One end of a gantry's beam needs a firm, exactly located foot on its carriage, while a compliant mount of 450 HB steel plate under the other end takes up expansion; the two must match in height within 0.02 mm. From the centre of a 104 x 148 mm pocket in the carriage, X along the beam, the floor has M6 threads at X = 0 and ±35, Y = ±11, and 6 mm pins at X = ±35, Y = 0, and the beam's flat underside lies 12 mm above it, with M8 screws coming down at X = ±35, Y = ±62 and pins to be held at X = 0, Y = ±62. The foot carries about 300 N of weight and 1.2 kN along or across the beam when a carriage hits its end stop; 100 are needed a year.

Height is what matters here, so I use the same hard plate as the mount at the far end. Both can then lie on one magnetic chuck and be ground in the same pass, which matches them better than two separate settings. The plate is bought hardened and milled as it comes, then blackened.

The outline is 100 x 144 mm, which leaves 2 mm around it in the pocket, so the pins alone locate it. One pin enters a round hole and the other a slot that points at the first, so a small error in their distance does not bind.

The middle of the top is 0.5 mm lower. The beam therefore rests only on two strips, 20 mm wide, at its own bolts. The six M6 heads sink into counterbores in the lower part and stay clear of the beam. The four M8 threads go right through, and two reamed holes between them hold the beam's pins.

CAD program (CadQuery, mm):

```python
"""Rigid spacer."""

import cadquery as cq

CLEAR = {3: 3.4, 4: 4.5, 5: 5.5, 6: 6.6, 8: 9}  # ISO 273 medium
SINK = {3: 6, 4: 8, 5: 9.5, 6: 11, 8: 15}  # counterbores for ISO 4762
BREAK = 0.5  # edge break and lead-in
DOWEL = 6
DOWEL_DEEP = 6.3
DOWEL_SLOT_L = 9
DOWEL_SLOT_DEEP = 6.8


def pair(half):
    return (-half, half)


def row(pitch, count, middle=0):
    return [middle + pitch * (k - (count - 1) / 2) for k in range(count)]


MOUNT_W = 100
MOUNT_D = 144
MOUNT_T = 12
MOUNT_STEP = 0.5
MOUNT_R = 7
MOUNT_SCREWS, MOUNT_GRIP, MOUNT_DOWELS = [(x, y) for x in row(35, 3) for y in pair(11)], 5, [(x, 0) for x in pair(35)]
BEAM_SCREWS, BEAM_DOWELS = [(x, y) for x in pair(35) for y in pair(62)], [(0, y) for y in pair(62)]
STRUT_TO = 52


def dowelled(plane, spots):
    """Drilled through and reamed part of the way: the step keeps the dowel in."""
    return (
        plane.pushPoints(spots)
        .hole(DOWEL - 0.2)
        .pushPoints(spots)
        .cskHole(DOWEL, DOWEL + 2 * BREAK, 90, depth=DOWEL_DEEP)
    )


def dowel_slot(spot, wider=0):
    return cq.Workplane("XY").center(*spot).slot2D(DOWEL_SLOT_L + wider, DOWEL + wider)


def slotted(body, spot):
    """The second dowel of a pair only clocks: its slot in the underside points at the first."""
    return body.cut(dowel_slot(spot).extrude(DOWEL_SLOT_DEEP)).cut(
        dowel_slot(spot, 2 * BREAK).extrude(BREAK, taper=45)
    )


def beam_mount():
    """The whole underside bears on the carriage. On top the two outer strips carry the beam, which the middle clears by a step."""
    middle = MOUNT_T - MOUNT_STEP
    mount = (
        cq.Workplane("XY")
        .box(MOUNT_W, MOUNT_D, MOUNT_T, centered=(True, True, False))
        .edges("|Z")
        .fillet(MOUNT_R)
    )
    step = (
        cq.Workplane("XY", origin=(0, 0, middle))
        .rect(MOUNT_W, 2 * STRUT_TO)
        .extrude(MOUNT_STEP)
    )
    mount = (
        mount.cut(step)
        .faces(">Z")
        .workplane(offset=-MOUNT_STEP, origin=(0, 0, 0))
        .pushPoints(MOUNT_SCREWS)
        .cboreHole(CLEAR[6], SINK[6], middle - MOUNT_GRIP)
    )
    mount = dowelled(mount.faces("<Z").workplane(origin=(0, 0, 0)), [MOUNT_DOWELS[0]])
    mount = slotted(mount, MOUNT_DOWELS[1])
    # Threads at the major diameter
    return mount.faces(">Z").workplane(origin=(0, 0, 0)).pushPoints(BEAM_SCREWS).hole(8)


spacer = dowelled(beam_mount().faces(">Z").workplane(origin=(0, 0, 0)), BEAM_DOWELS)

result = spacer
```
